A spraying drone's electronics bay has a thin plastic cover, and six arm tubes leave through notches in its rim. Each notch needs closing against a water jet (the bay is to meet IP65).

Measured from the tube's axis:
- Tube: 38.1 mm outside.
- Notch: a half circle of 24 mm radius above the axis, with straight sides 48 mm apart running down from it.
- Floor: a flat plate 22 mm below. It ends 6 mm inside the cover's outer face; a rubber strip round its edge lies 0.3 mm lower.
- The cover's wall is 2 mm thick and leans inward by 3 degrees as it rises.

Also:
- On three arms a 2.5 mm antenna lead must enter beside the tube. Bought grommets and blanking plugs fit a 4 mm hole and have a 6.6 mm lip.
- The part goes on over the tube's end, and the cover comes down over it.
- Sprayed chemicals, sun and hosing.
- 900 a year, all alike.

An elastic piece can seal on tube, cover and floor at once, so I cut a single collar from 8 mm EPDM sheet, which stands water, sun and most spray liquids.

The thickness follows from the leaning wall. Over the notch's height of 46 mm, 3 degrees shifts the wall by 2.4 mm; with its own 2 mm that makes 4.4 mm, and 8 mm covers it with room for misplacement.

The bore is 37.1 mm, so it grips the tube by 0.5 mm all round. The arch has a radius of 24.7 mm, 0.7 mm more than the notch. The flat foot stands on the plate's edge and reaches over the strip. It is cut 22.7 mm below the axis, which presses it 0.7 mm on the plate and 0.4 mm on the strip. A foot level with the plate, at 22 mm, does not seal there: it has no squeeze on the plate, and at its corners a 0.3 mm gap over the strip lets a jet in behind the cover's wall.

The 4 mm lead hole sits in a lower corner, 18 mm aside and 16.5 mm down, where the square foot leaves most rubber. At least 3.8 mm remains round it. Every collar has the hole, and a grommet or plug fills it, so one steel-rule die makes all six.

The part in OpenSCAD (millimetres):

```openscad
// Arm collar.

$fn = 96;

TUBE_D = 38.1;
HUB_HALF = 22;
SEAL_SQUEEZE = 0.7;
COLLAR_R = 24;
COLLAR_T = 8;
COLLAR_GRIP = 0.5;
COLLAR_WIRE = [18, -16.5];
COLLAR_WIRE_D = 4;

eps = 0.01;

module collar_outline(r, bottom) {
    intersection() {
        union() {
            circle(r);
            translate([-r, bottom]) square([2 * r, -bottom]);
        }
        translate([-r, bottom]) square([2 * r, r - bottom]);
    }
}

module collar() {
    difference() {
        linear_extrude(COLLAR_T)
            collar_outline(COLLAR_R + SEAL_SQUEEZE, -HUB_HALF - SEAL_SQUEEZE);
        translate([0, 0, -eps])
            cylinder(r = TUBE_D / 2 - COLLAR_GRIP, h = COLLAR_T + 2 * eps);
        translate([COLLAR_WIRE[0], COLLAR_WIRE[1], -eps])
            cylinder(d = COLLAR_WIRE_D, h = COLLAR_T + 2 * eps);
    }
}

collar();
```
